- Foot of a travelling portal's left column; it also carries the welding set outboard.
- Datum: midway between the rails; x across, outboard negative; y along travel.
- Below: guide blocks at x ±95, y ±490, M8 on 50 squares; switches, M4, x 25 and 45, y ±420; current collector, M6, x −200, y −260 ±43, its 20 mm cable rising at x −235.
- Above: column shoes, M20, x ±175, y ±260 and ±520; gearbox at y −490, pilot 90, M8 on a 92 square, a 70 mm pinion below it; lubricator, M6, x ±68, y 490; hoods, M5, x ±118, y ±256 and ±538; trolley feet, M8, x 185, y ±160, wheels at x −350; junction box, M6, x −360 ±88, y 450; protective earth lug, M6, x −500, y 485; guard posts, M8, x −612, y ±365.
- Load: about 1.7 t; trolley 115 kg.
- 12 a year.

One plate has to join blocks, column and drive in true positions, so I make it solid: S235, flame-cut to 898 x 1,120 mm from 50 plate and ground on both faces to 49. Ground faces keep the column square to the rails without shims.

The thickness holds 26 mm of M20 thread for the column's bolts. The block screws go in from above, with their heads in 9 mm deep counterbores, because the hoods' lips lie over some of them. The gearbox's 90 mm pilot bore goes right through, so the 70 mm pinion can be lifted out with its drive.

The plate runs out to x −660 to take trolley, junction box and guard posts. Small through holes pass the switch leads, the grease lines and the welding return cable.

The model, in CadQuery:

```python
"""Platform."""

import cadquery as cq

BOTH = (-1, 1)
PITCH = {2.5: 0.45, 3: 0.5, 4: 0.7, 5: 0.8, 6: 1, 8: 1.25, 10: 1.5, 12: 1.75, 16: 2, 20: 2.5}  # ISO 261
TAP_DRILL = {2.5: 2.05, 3: 2.5, 4: 3.3, 5: 4.2, 6: 5, 8: 6.8, 10: 8.5, 12: 10.2, 16: 14, 20: 17.5}
CLEAR = {2.5: 2.9, 3: 3.4, 4: 4.5, 5: 5.5, 6: 6.6, 8: 9, 10: 11, 12: 13.5, 16: 17.5, 20: 22}  # ISO 273
LEAD_IN = 0.5

RAIL_X = 95
RAIL_35_HOLES = 50  # ISO 12090 size 35
GEARBOX_PILOT = 90
GEARBOX_BOLTS = 92
FOOT_W, FOOT_L, FOOT_T, PLATFORM_REACH = 476, 1120, 49, 660  # plate of 50, ground on both faces
BLOCK_Y, BLOCK_GRIP = 490, 40
SHEET_T = 2
HOOD_LIP = 22
HOOD_W, HOOD_LENGTH = 210, 322
HOOD_Y = FOOT_L / 2 - HOOD_LENGTH / 2 - 2
SWITCH_BOLTS = 20
SWITCH_OFF = 35
LUBRICATOR_BOLTS, GREASE_HOLES = 136, (70, 380)
COLLECTOR_BOLTS, COLLECTOR_AT, RETURN_X, RETURN_D = 86, (-200, -260), -235, 20
JUNCTION_BOLTS, JUNCTION_AT = 176, (-360, 450)
GUARD_X = -612
GUARD_Y = 365
TROLLEY_X = -350
TROLLEY_FOOT = (535, 160)
LEG_W = 440
SHOE_W = 90
SHOE_L = 340
SHOE_BOLTS = 260
SHOE_X, SHOE_Y = (LEG_W - SHOE_W) / 2, (FOOT_L - SHOE_L) / 2
SWITCH_Y, SWITCH_LEAD = 420, (48, 260)  # each switch looks at its end stop, and is set to trip 10 past the range


def grid(xs, ys):
    return [(x, y) for x in xs for y in ys]


def row(pitch, count, middle=0):
    return [middle + pitch * (k - (count - 1) / 2) for k in range(count)]


def tapped(at, m, thread, underside=False):
    """Tapped blind holes, from the top of the plate or from its underside."""
    r, core, depth = m / 2, TAP_DRILL[m] / 2, thread + 2 * PITCH[m]
    drill = (
        cq.Workplane("XZ")
        .polyline([(0, 0), (r, 0), (r, -thread), (core, -thread), (core, -depth), (0, -depth - 0.6 * core)])
        .close()
        .revolve(360, (0, 0, 0), (0, 1, 0))
        .val()
    )
    if underside:
        drill = drill.rotate(cq.Vector(0, 0, 0), cq.Vector(1, 0, 0), 180)
    return (
        cq.Workplane("XY", origin=(0, 0, 0 if underside else FOOT_T))
        .pushPoints(at)
        .eachpoint(lambda loc: drill.moved(loc), useLocalCoordinates=True)
    )


FOOT_BLOCKS = grid(row(2 * RAIL_X, 2), row(2 * BLOCK_Y, 2))
FOOT_BLOCK_BOLTS = [p for x, y in FOOT_BLOCKS for p in grid(row(RAIL_35_HOLES, 2, x), row(RAIL_35_HOLES, 2, y))]
FOOT_SHOE_THREADS = tapped(grid(row(2 * SHOE_X, 2), [y for s in BOTH for y in row(SHOE_BOLTS, 2, s * SHOE_Y)]), 20, 26)
FOOT_GEARBOX_THREADS = tapped(grid(row(GEARBOX_BOLTS, 2), row(GEARBOX_BOLTS, 2, -BLOCK_Y)), 8, 16)
FOOT_HOOD_THREADS = tapped(
    grid(row(HOOD_W + HOOD_LIP + 2 * SHEET_T, 2), [y for s in BOTH for y in row(HOOD_LENGTH - 40, 2, s * HOOD_Y)]), 5, 12
)
LUBRICATOR_THREADS = tapped(grid(row(LUBRICATOR_BOLTS, 2), [BLOCK_Y]), 6, 14)
JUNCTION_THREADS = tapped(grid(row(JUNCTION_BOLTS, 2, JUNCTION_AT[0]), [JUNCTION_AT[1]]), 6, 14)
COLLECTOR_THREADS = tapped(grid([COLLECTOR_AT[0]], row(COLLECTOR_BOLTS, 2, COLLECTOR_AT[1])), 6, 14, underside=True)
EARTH_THREAD = tapped([(JUNCTION_AT[0] - 140, JUNCTION_AT[1] + 35)], 6, 16)
TROLLEY_THREADS = tapped(grid([TROLLEY_X + TROLLEY_FOOT[0]], row(2 * TROLLEY_FOOT[1], 2)), 8, 20)
FOOT_SWITCH_THREADS = tapped(grid(row(SWITCH_BOLTS, 2, SWITCH_OFF), row(2 * SWITCH_Y, 2)), 4, 10, underside=True)

platform = (
    cq.Workplane("XY", origin=(-PLATFORM_REACH, -FOOT_L / 2, 0))
    .box(PLATFORM_REACH + FOOT_W / 2, FOOT_L, FOOT_T, centered=False)
    .edges("|Z")
    .fillet(5)
    .faces(">Z")
    .workplane(origin=(0, 0, FOOT_T))
    .pushPoints(grid([SWITCH_LEAD[0]], row(2 * SWITCH_LEAD[1], 2)))
    .hole(9)
    .pushPoints(FOOT_BLOCK_BOLTS)
    .cboreHole(CLEAR[8], 15, FOOT_T - BLOCK_GRIP)
    .pushPoints([(RETURN_X, COLLECTOR_AT[1])])
    .hole(RETURN_D + 4)
    .pushPoints(grid([GUARD_X], row(2 * GUARD_Y, 2)))
    .hole(CLEAR[8])
    .pushPoints(grid(row(2 * GREASE_HOLES[0], 2), [GREASE_HOLES[1]]))
    .hole(9)
    .pushPoints([(0, -BLOCK_Y)])
    .cskHole(GEARBOX_PILOT, GEARBOX_PILOT + 2 * LEAD_IN, 90)
)

for threads in (
    FOOT_SHOE_THREADS,
    FOOT_GEARBOX_THREADS,
    FOOT_HOOD_THREADS,
    LUBRICATOR_THREADS,
    FOOT_SWITCH_THREADS,
    JUNCTION_THREADS,
    TROLLEY_THREADS,
    COLLECTOR_THREADS,
    EARTH_THREAD,
):
    platform = platform.cut(threads)

result = platform
```
